- Turns a robot arm through 90°, from the elbow joint's output to the forearm.
- Datum: the joint's seam at z 0, the joint above it.
- Joint spigot: 105.9 mm across, 10.5 mm long, with eight M4 radial threads at z −5.5. An 11 mm rubber band on a 114 mm seat covers the seam and stands 1 mm proud of a 116 mm neck.
- Forearm: axis along x at z −56.9, its end face at x 50. It has a 75 mm flange, a pilot 35.96 mm across and 3 mm long, and eight M4 screws on a 48 mm circle, which reach 10 mm in.
- A harness with plugs of up to 5 × 6 mm passes through.
- Load: up to 260 N m, when the joint's brake catches at speed.
- People may touch it. 200 a year.

A hollow corner with a closed, rounded back would waste most of a billet, and 200 a year doesn't justify a die. So I sand cast it in A356. One core forms the whole passage and is held at both mouths.

The body is an 83 mm ball with a 4.5 mm wall; 260 N m over 20,700 mm³ makes 13 MPa there. Toward the forearm it becomes a thick 77 mm boss, which gives the M4 threads 12 mm of depth. The most loaded screw takes 4 × 260 / (8 × 0.048) = 2.7 kN.

The core leaves 2 mm of stock per side in both bores. I then mill the 106 mm socket, the band's seat, the forearm's face and its 36 mm pilot bore. Tumbling rounds the edges before painting.

The model, in CadQuery:

```python
"""Elbow bend."""

import cadquery as cq


class LARGE:
    neck, branch = 116, 71.4
    spigot = 106
    band_w, band_t = 11, 1
    screw, seam_screws = 4, 8


class SMALL:
    barrel, out, branch = 77, 47, 47.7


CLEAR = {2: 2.4, 3: 3.4, 4: 4.5, 5: 5.5, 6: 6.6, 8: 9}
SINK = 2.24  # ISO 10642: head over thread diameter
LEAD_IN = 0.5
WRIST_OFFSET = 109.2
CORE_R = 2.2
CAST_STOCK = 2
BEND_DROP, BEND_REACH, BEND_BALL, BEND_WALL = LARGE.branch - (WRIST_OFFSET - SMALL.out - SMALL.branch), 50, 83, 4.5
ROOT_PILOT = 36
ROOT_PILOT_L = 3
ROOT_SCREW = 4
ROOT_SCREWS = 8
ROOT_PCD = 48
ROOT_TAP = 12


def turned(points):
    return (
        cq.Workplane("XZ")
        .polyline([(d / 2, z) for d, z in points])
        .close()
        .revolve(360, (0, 0), (0, 1))
    )


def sunk_hole(m, depth):
    """The room of a countersunk screw, below z = 0."""
    return turned([(0, 0.5), (SINK * m + 1, 0.5), (CLEAR[m], (CLEAR[m] - SINK * m) / 2), (CLEAR[m], -depth), (0, -depth)])


def bore(d, depth):
    """A bore that runs down from z = 0, with the chamfer at its mouth."""
    return turned([(0, 0), (d + 2 * LEAD_IN, 0), (d, -LEAD_IN), (d, -depth), (0, -depth)])


def on_port(x=0):
    """The plane of the branch's mouth, moved outward by x."""
    return cq.Workplane("YZ", origin=(BEND_REACH + x, 0, -BEND_DROP))


def bend_skin():
    j, r = LARGE, BEND_BALL / 2
    skin = (
        cq.Workplane("XZ")
        .moveTo(0, 0)
        .lineTo(j.neck / 2, 0)
        .lineTo(j.neck / 2, -14)
        .lineTo(r, -24)
        .lineTo(r, -BEND_DROP)
        .tangentArcPoint((0, -BEND_DROP - r), relative=False)
        .close()
        .revolve(360, (0, 0), (0, 1))
        .edges(cq.selectors.NearestToPointSelector((0, 0, -24)))
        .fillet(14)
    )
    return skin.union(on_port().circle(SMALL.barrel / 2).extrude(-BEND_REACH))


def bend_core(beyond=10):
    r, mouth = BEND_BALL / 2 - BEND_WALL, LARGE.spigot / 2 - CAST_STOCK
    core = (
        cq.Workplane("XZ")
        .moveTo(0, beyond)
        .lineTo(mouth, beyond)
        .lineTo(mouth, -12)
        .lineTo(r, -21)
        .lineTo(r, -BEND_DROP)
        .tangentArcPoint((0, -BEND_DROP - r), relative=False)
        .close()
        .revolve(360, (0, 0), (0, 1))
        .edges(cq.selectors.NearestToPointSelector((0, 0, -12)))
        .fillet(CORE_R)
    )
    return core.union(on_port(beyond).circle(ROOT_PILOT / 2 - CAST_STOCK).extrude(-BEND_REACH - beyond))


j = LARGE
pilot = (
    bore(ROOT_PILOT, ROOT_PILOT_L + 1)
    .rotate((0, 0, 0), (0, 1, 0), 90)
    .translate((BEND_REACH, 0, -BEND_DROP))
)
bend = (
    bend_skin()
    .cut(bend_core())
    .cut(bore(j.spigot, j.band_w))
    .cut(pilot)
    .cut(on_port().circle((SMALL.barrel + 1) / 2).extrude(j.neck / 2))
    .cut(
        on_port()
        .polarArray(ROOT_PCD / 2, 180 / ROOT_SCREWS, 360, ROOT_SCREWS)
        .circle(ROOT_SCREW / 2)
        .extrude(-ROOT_TAP)
    )
    .cut(
        cq.Workplane("XY", origin=(0, 0, -j.band_w))
        .circle(j.neck / 2 + 1)
        .circle(j.neck / 2 - j.band_t)
        .extrude(j.band_w + 1)
    )
)

seam_screw = (
    sunk_hole(j.screw, 6)
    .rotate((0, 0, 0), (0, 1, 0), 90)
    .translate((j.neck / 2 - j.band_t, 0, -j.band_w / 2))
)
for k in range(j.seam_screws):
    bend = bend.cut(seam_screw.rotate((0, 0, 0), (0, 0, 1), (k + 0.5) * 360 / j.seam_screws))

result = bend
```
